- Encloses the valves and wiring under an operator's console on three sides. It must pull off toward the operator for service.
- Datum: front face of the console's back plate, at its middle and lower edge; distances run toward the operator.
- The back plate has two side flanges, outer faces 256 mm apart, reaching 46 mm from the datum. Each has M6 threads 28 mm out, at heights 20 and 245 mm.
- The console's top plate is 255.2 mm wide and ends 147.7 mm out, with 22 mm corner radii. Its upper face is at 270 mm.
- A key switch for a 22.5 mm hole sits in the operator's right-hand side, 65 mm out and 200 mm up.
- Hoses leave downward, so the underside stays open.
- Rain, knocks from tools and hands.
- 40 a year.

Three sides without top or bottom make a plain U, so one laser-cut blank of S235 and two bends are enough, with no welding. I take 1.9 mm sheet. The blank is about 512 x 270 mm, so the hood weighs some 2 kg and one hand can hold it while the screws go in.

The inside width is 256 mm, the same as over the flanges, so the legs have no play there. They spring open by the paint and the error of the bends, which takes some 10 N for 0.5 mm a side, and lap the flanges by 34 mm. The bends have an inside radius of 22 mm to follow the corners of the top plate, with a gap of 0.4 mm behind it. The hood's upper edge ends flush with the plate's upper face.

The four screw holes are 7.5 mm for M6. That lets the hood shift 0.75 mm any way and takes up the error of two bends. The key switch's hole is cut in the right leg only.

The part in CadQuery (millimetres):

```python
"""Console hood.

x runs away from the operator, and the datum face lies at x = 180; y runs to the operator's left from the middle.
The part stands on z = 0, level with the datum; heights in the constants count from the floor, where the datum is at CONSOLE_LOW.
"""

import cadquery as cq

T2 = 1.9
PANEL_HOLE = 22.5  # IEC 60947-5-1 control devices
CONSOLE_REAR = 30
CONSOLE_HALF = 128
CONSOLE_LOW = 895
CONSOLE_TOP = 1165
HOOD_R = 22
HOOD_FRONT = 168
HOOD_SCREWS = [(152, 915), (152, 1140)]
KEY_AT = (115, 1095)


half = CONSOLE_HALF + T2
result = (
    cq.Workplane("XY", origin=(CONSOLE_REAR, 0, 0))
    .box(HOOD_FRONT - CONSOLE_REAR, 2 * half, CONSOLE_TOP - CONSOLE_LOW, centered=(False, True, False))
    .edges("|Z and <X")
    .fillet(HOOD_R + T2)
    .faces(">X or |Z")
    .shell(-T2)
    .copyWorkplane(cq.Workplane("XZ", origin=(0, -half, 0)))
    .pushPoints([(x, z - CONSOLE_LOW) for x, z in HOOD_SCREWS])
    .circle(7.5 / 2)
    .cutBlind(-2 * half)
    .copyWorkplane(cq.Workplane("XZ", origin=(0, -half, 0)))
    .pushPoints([(KEY_AT[0], KEY_AT[1] - CONSOLE_LOW)])
    .circle(PANEL_HOLE / 2)
    .cutBlind(-T2)
)
```
